In a laser rangefinder, a light guide brings a little of the laser's light to a photodiode on a circuit board, beside a far more sensitive one. This part has to keep that light in. The photodiode with its solder joints lies within 2 x 4.4 mm on the board and is 1 mm high. The guide is an acrylic rod of 1.5 mm diameter, square to the board. Its last 19.7 mm stand free, and it ends 1.3 mm above the board over the photodiode's middle. It goes in blind as the board is fitted. Afterwards the board is shifted sideways by up to 0.3 mm, and in or out by as much, to find the best signal. Nothing else stands within 2 mm of the photodiode. One goes into each of 2,000 instruments a year.

It must seal light round a rod that moves after fitting, so it has to be soft. Black silicone, pressed in a mould, keeps its grip through the shift. Sideways it is mostly the guide that gives way, not the boot: 0.09 N at its end bends it by 0.3 mm, with a stress of about 5 MPa, which acrylic bears easily. So its end stays roughly over the photodiode.

The foot is a hood with a room of 2.2 x 4.6 mm, 1.3 mm high, over the photodiode. Its walls are 0.8 mm thick, which gives a rim wide enough to bond to the board and thick enough to stay dark.

A neck rises to 5 mm above the board. Its bore is 1.4 mm, 0.1 mm smaller than the guide, so it grips all round. The grip is 2.9 mm long, and the neck can slide by 0.3 mm either way and stay closed.

The top 0.8 mm of the bore opens to 2.4 mm. This funnel catches the guide when nobody can see it go in. All outer faces taper by 2°, so the boot leaves its mould easily.

The part in CadQuery (millimetres):

```python
"""Reference boot. Black silicone; no reference light leaves it. The funnel finds the guide as the board goes on."""

import math
import cadquery as cq

GUIDE_D = 1.5
DIODE_H = 1
BOOT_ROOM, BOOT_WALL, BOOT_NECK = (2.2, 4.6, DIODE_H + 0.3), 0.8, (3.2, 5)


def tan(degrees):
    return math.tan(math.radians(degrees))


(width, length, height), (neck, top), bore = BOOT_ROOM, BOOT_NECK, GUIDE_D / 2 - 0.05

outside = cq.Sketch().rect(width + 2 * BOOT_WALL, length + 2 * BOOT_WALL).vertices().fillet(1.2)
inside = cq.Sketch().rect(width, length).vertices().fillet(0.4)

room = cq.Workplane("XY").placeSketch(inside).extrude(height, taper=2)
funnel = (
    cq.Workplane("XZ")
    .polyline([(0, height), (bore, height), (bore, top - 0.8), (bore + 0.5, top), (0, top)])
    .close()
    .revolve(360, (0, 0, 0), (0, 1, 0))
)
post = (
    cq.Workplane("XY", origin=(0, 0, height))
    .circle(neck / 2 + (top - height) * tan(2))
    .extrude(top - height, taper=2)
)

boot = (
    cq.Workplane("XY")
    .placeSketch(outside)
    .extrude(height + BOOT_WALL, taper=2)
    .union(post)
    .cut(room)
    .cut(funnel)
)

result = boot
```
